We need a bottom closure for the foot of a robot arm. It lies in a recess of Ø101, 3 mm deep, above a table that is often wet. A gasket above it takes 0.8 mm when squeezed, and nothing may touch the table: keep 0.2 mm off.

Take the centre as datum, with x toward the cable's outlet. The foot has four M2.5 threads on a 92 mm circle, at 67.5° from x, counter-clockwise seen from above, and every 90° on. Two fittings stand on top, over the gasket, each with two M2.5 threads: a connector at x = 11, y = ±11, and a cable clamp at x = 30.5, y = ±9. The clamp is 9 mm long in x and takes a 150 N pull along x, 8 mm above its base. We build 3,000 a year.

Recess, gasket and table gap leave 2 mm, so the plate is a flat 2 mm disc. At Ø100.6 it drops into the recess with 0.2 mm all round.

I choose 304 stainless because the underside lives over a wet table and gets scratched, where a coating would fail. At 3,000 a year the laser cuts the outline without a tool; the holes are drilled and countersunk in a jig.

All eight holes are countersunk from below for M2.5 heads. The heads are 1.55 mm high, so they stay inside the plate and off the table. The cones are 1.35 mm deep and leave 0.65 mm of plain hole above.

The cable's pull tips the clamp with 150 × 8 = 1,200 N mm. Over half the clamp's length, 4.5 mm, its two screws share 267 N, about 130 N each.

The part in build123d (millimetres):

```python
"""Floor plate. Closes the foot from below and carries the base's connector and the cable's clamp.

z = 0 is the underside. The cable's outlet, the brief's x, lies here at CABLE_ANGLE from x, counter-clockwise seen from above.
"""

import functools
import math
from build123d import *

CLEARANCE = {2: 2.4, 2.5: 2.9, 3: 3.4, 6: 6.6}
SUNK_HEAD = {2.5: (5.6, 1.55), 3: (6.72, 1.86)}  # ISO 10642: across, high


def sin(angle):
    return math.sin(math.radians(angle))


def cos(angle):
    return math.cos(math.radians(angle))


def polar(radius, angle, z=0):
    return Vector(radius * cos(angle), radius * sin(angle), z)


CABLE_ANGLE = 225
FLOOR_R = 50.5
FLOOR_T = 2
FLOOR_PCD = 92
FLOOR_ANGLES = (22.5, 112.5, 202.5, 292.5)
BLOCK_AT = 11
BLOCK_SCREWS = 22
ANCHOR_AT = 30.5
ANCHOR_SCREWS = 18


def outline(corners, plane=Plane.XZ):
    """A closed sketch. A corner (u, v, "C", size) is chamfered and (u, v, "R", size) is rounded."""
    with BuildSketch(plane) as sketch:
        Polygon(*[corner[:2] for corner in corners], align=None)
        for u, v, how, size in (corner for corner in corners if len(corner) > 2):
            (chamfer if how == "C" else fillet)(sketch.vertices().sort_by_distance((u, v, 0))[0], size)
    return sketch.sketch


def turned(corners):
    """The solid that a half section of (radius, z) sweeps about z."""
    with BuildPart() as part:
        revolve(outline(corners), Axis.Z)
    return part.part


@functools.cache
def countersunk(m, depth, across=None, rim=0):
    """A clearance hole toward -z with a 90 degree countersink, for an ISO 10642 head unless `across` is given; the cone starts `rim` deep."""
    hole, head = CLEARANCE[m] / 2, (across or SUNK_HEAD[m][0]) / 2
    mouth = [(head, 0.05), (head, -rim)] if rim else [(head + 0.05, 0.05)]
    return turned([(0, 0.05), *mouth, (hole, hole - head - rim), (hole, -depth), (0, -depth)])


def frame(origin, z, x):
    return Location(Plane(origin, x_dir=x, z_dir=z))


def facing_down(point):
    return frame(point, (0, 0, -1), (1, 0, 0))


def block_points(z, at=BLOCK_AT, apart=BLOCK_SCREWS):
    return [(Rot(0, 0, CABLE_ANGLE) * Pos(at, side * apart / 2, z)).position for side in (-1, 1)]


def anchor_points(z):
    return block_points(z, ANCHOR_AT, ANCHOR_SCREWS)


def floor_points(z):
    return [polar(FLOOR_PCD / 2, angle, z) for angle in FLOOR_ANGLES]


def floor_holes():
    return floor_points(0) + block_points(0) + anchor_points(0)


with BuildPart() as plate:
    with BuildSketch():
        Circle(FLOOR_R - 0.2)
    extrude(amount=FLOOR_T)
    with Locations(*map(facing_down, floor_holes())):
        add(countersunk(2.5, FLOOR_T + 1), mode=Mode.SUBTRACT)

result = plate.part
```
